- Joins the plus of one AAA cell to the minus of its neighbour in a toy's battery bay.
- Datum: the top of a 4.4 mm screw post; x toward the bay's end wall, z up.
- Cell axes: y = ±5.3, z = −12.1. Cell ends at x = 4.75, nominally.
- A minus terminal may be sunk by 0.5 mm inside an insulated rim.
- Beside the leaf at the plus end, ribs stand at x = 3.6. A reversed cell stops there and must not make contact.
- The way down is through two slots, x = 2.7 to 8.3, each 4.2 mm wide, centred on the cells.
- A 5.6 mm square ear and a 2.2 mm screw clamp the part from above. A wall begins at x = −2.8.
- 0.6 A running, 1.4 A at starts. The contact must hold when the toy is knocked.
- Two per toy, 120,000 a year.

Both contacts and the link between them can be one stamping. I use 0.4 mm stainless spring steel 301, which stays springy after many cell changes. It is nickel-plated, because the oxide film on bare stainless steel conducts poorly under so light a press.

A flat foot, 14.3 × 5.3 mm with a 2.5 mm hole, sits on the post. A leaf 3.7 mm wide hangs from each end through its slot.

Each leaf first drops straight, clear of the cell's rim, and then leans in by 20°. Only its crest touches, level with the cell's axis, so it can reach a sunken terminal. The tip bends back out, so that a cell slides past.

Free, the crest stands at x = 4.0. A cell pushes it back 0.75 mm, for an estimated 2.5 N, to be tested. That bends the root with 2.5 × 12.3 = 31 N mm, or about 310 MPa, which is low for this spring steel. The crest is also 0.4 mm behind the ribs, out of a reversed cell's reach.

The part in CadQuery (millimetres):

```python
"""Bridge contact."""

import math
import cadquery as cq

CLEAR = 2.5
POST_TOP = 34.2  # top of the screw post; this and CELL_Z are heights above the ground the toy stands on
CELL_PITCH = 10.6
CELL_Z = 22.1
CELL_LENGTH = 44.3
CONTACT_X, CONTACT_T, CONTACT_BEND_R, LEAF_W = 17.4, 0.4, 1.6, 3.7  # screw's place; strip
LEAF_LEAN, LEAF_NOSE, LEAF_TIP_BEND, LEAF_TIP, LEAF_PRELOAD = 20, 3.5, 54, 2.4, 0.75  # it presses with 2.5 N, and 0.8 N on the shortest cell
FOOT_BACK = 2.6
FOOT_SHORT = 1.1


def leaf_path():
    """Flat length from the screw to the first bend, and of the leaf's upright part, so that its crest presses on the cell."""
    r, lean = CONTACT_BEND_R + CONTACT_T / 2, math.radians(LEAF_LEAN)
    length = POST_TOP + CONTACT_T / 2 - CELL_Z - r - 2 * r * math.sin(lean) - LEAF_NOSE * math.cos(lean)
    crest = CELL_LENGTH / 2 - LEAF_PRELOAD + CONTACT_T / 2
    return crest - CONTACT_X - r + LEAF_NOSE * math.sin(lean) + 2 * r * (1 - math.cos(lean)), length


def leaf_sides(flat, length):
    """Points along both sides of the bent strip: its ends, and the start, middle and end of each bend."""
    r = CONTACT_BEND_R + CONTACT_T / 2
    x, z, heading = 0, CONTACT_T / 2, 0
    stations = [(x, z, heading)]
    for run, bend in ((flat, -90), (length, -LEAF_LEAN), (LEAF_NOSE, LEAF_TIP_BEND), (LEAF_TIP, 0)):
        x, z = x + run * math.cos(heading), z + run * math.sin(heading)
        stations.append((x, z, heading))
        if bend:
            half = math.radians(bend) / 2
            chord = 2 * r * math.sin(abs(half) / 2)
            for _ in range(2):
                x += chord * math.cos(heading + half / 2)
                z += chord * math.sin(heading + half / 2)
                heading += half
                stations.append((x, z, heading))
    return [
        [(x - d * math.sin(a), z + d * math.cos(a)) for x, z, a in stations]
        for d in (CONTACT_T / 2, -CONTACT_T / 2)
    ]


leaves = (-CELL_PITCH / 2, CELL_PITCH / 2)
flat, length = leaf_path()
outer, inner = leaf_sides(flat, length)

# foot, with the screw's hole
foot_end = flat - FOOT_SHORT
body = (
    cq.Workplane("XY")
    .moveTo((foot_end - FOOT_BACK) / 2, 0)
    .rect(foot_end + FOOT_BACK, CELL_PITCH + LEAF_W)
    .moveTo(0, 0)
    .circle(CLEAR / 2)
    .extrude(CONTACT_T)
)

for y in leaves:
    leaf = cq.Workplane("XZ", origin=(0, y, 0)).moveTo(*inner[0])
    for side in (outer, inner[::-1]):
        leaf = leaf.lineTo(*side[0])
        for i in (1, 4, 7):
            leaf = leaf.lineTo(*side[i]).threePointArc(side[i + 1], side[i + 2])
        leaf = leaf.lineTo(*side[10])
    body = body.union(leaf.close().extrude(LEAF_W / 2, both=True))

result = body
```
